A 400 W servo motor needs the gear for its shaft; it drives the roll axis of a robot. Measure from the motor's flange face. The shaft has a shoulder 14 mm across at 8.5, and beyond it a 10 mm end with a flat 4 from the axis. That end stops at 19 and is tapped M4. The mating gear has 50 teeth of module 1 on an axis 39 away, and its 8 mm face lies between 11 and 19. Motor and gear go in together through a 50 mm bore. Torque is 1.27 N·m steady and 3.2 for short peaks, in both directions, at up to 6,100 rpm. The room is greased and closed. We need 1,500 a year.

Two axes 39 mm apart with 50 teeth on the other gear leave 28 teeth here. The tip diameter of 30 passes the 50 mm bore with the motor.

I make it a plain toothed cylinder, 11 long, from the shaft's shoulder at 8.5 to 19.5. It covers the mating face completely, with 2.5 to spare at one end and 0.5 at the other, and it needs no separate hub. The shaft stops 0.5 short of its end, so an M4 screw with a washer clamps it to the shoulder. A broached flat takes the torque in both directions.

From the 10 mm bore to the tooth roots at 25.5 there are 7.75 mm of steel. The tooth load is only 3.2 / 0.014 = 229 N at peak, but these teeth meet most often. The gear is hobbed from tempered 42CrMo4, and only the teeth are hardened, by induction.

The part in CadQuery (millimetres):

```python
"""Motor gear. z = 0 is the end on the shaft's shoulder, 8.5 from the motor's flange face; z points away from the motor."""

import math
import cadquery as cq


def polar(radius, angle):
    return radius * math.cos(math.radians(angle)), radius * math.sin(math.radians(angle))


SPUR_MODULE = 1
BACKLASH = 0.06
ROLL_TEETH = (28, 50)
PULLEY_BORE = 10
PULLEY_FLAT = 4
PULLEY_SEAT = 11


def flank(module, teeth, backlash, top=1.3):
    """Points (radius, half angle of the tooth gap) up a 20 degree involute, from the root to above the tip."""
    pitch, pressure = module * teeth / 2, math.radians(20)
    base, root = pitch * math.cos(pressure), pitch - 1.25 * module
    involute = lambda r: math.tan(math.acos(min(base / r, 1))) - math.acos(min(base / r, 1))
    low = max(base, root + 0.2 * module)
    radii = [root] + [low + (pitch + top * module - low) * k / 2 for k in range(3)]
    return [(r, (math.pi * module / 2 + backlash) / (2 * pitch) + involute(r) - involute(pitch)) for r in radii]


def tooth_gap(module, teeth, backlash, width):
    """One tooth gap, on the x axis of its gear."""
    upper = [polar(r, math.degrees(a)) for r, a in flank(module, teeth, backlash)]
    lower = [(x, -y) for x, y in upper]
    return (
        cq.Workplane("XY")
        .moveTo(*upper[1])
        .lineTo(*upper[0])
        .lineTo(*lower[0])
        .lineTo(*lower[1])
        .threePointArc(lower[2], lower[3])
        .lineTo(*upper[3])
        .threePointArc(upper[2], upper[1])
        .close()
        .extrude(width)
    )


def flatted(width, d=PULLEY_BORE, flat=PULLEY_FLAT):
    """The round with one flat that drives a pulley or a gear."""
    half = math.sqrt((d / 2) ** 2 - flat ** 2)
    return (
        cq.Workplane("XY")
        .moveTo(flat, half)
        .threePointArc((-d / 2, 0), (flat, -half))
        .close()
        .extrude(width)
    )


teeth = ROLL_TEETH[0]
MOTOR_GEAR_R = SPUR_MODULE * (teeth / 2 + 1)

gear = cq.Workplane("XY").circle(MOTOR_GEAR_R).extrude(PULLEY_SEAT).cut(flatted(PULLEY_SEAT))

# The gear has a tooth on x
gap = tooth_gap(SPUR_MODULE, teeth, BACKLASH, PULLEY_SEAT)
for k in range(teeth):
    gear = gear.cut(gap.rotate((0, 0, 0), (0, 0, 1), (k + 0.5) * 360 / teeth))

result = gear
```
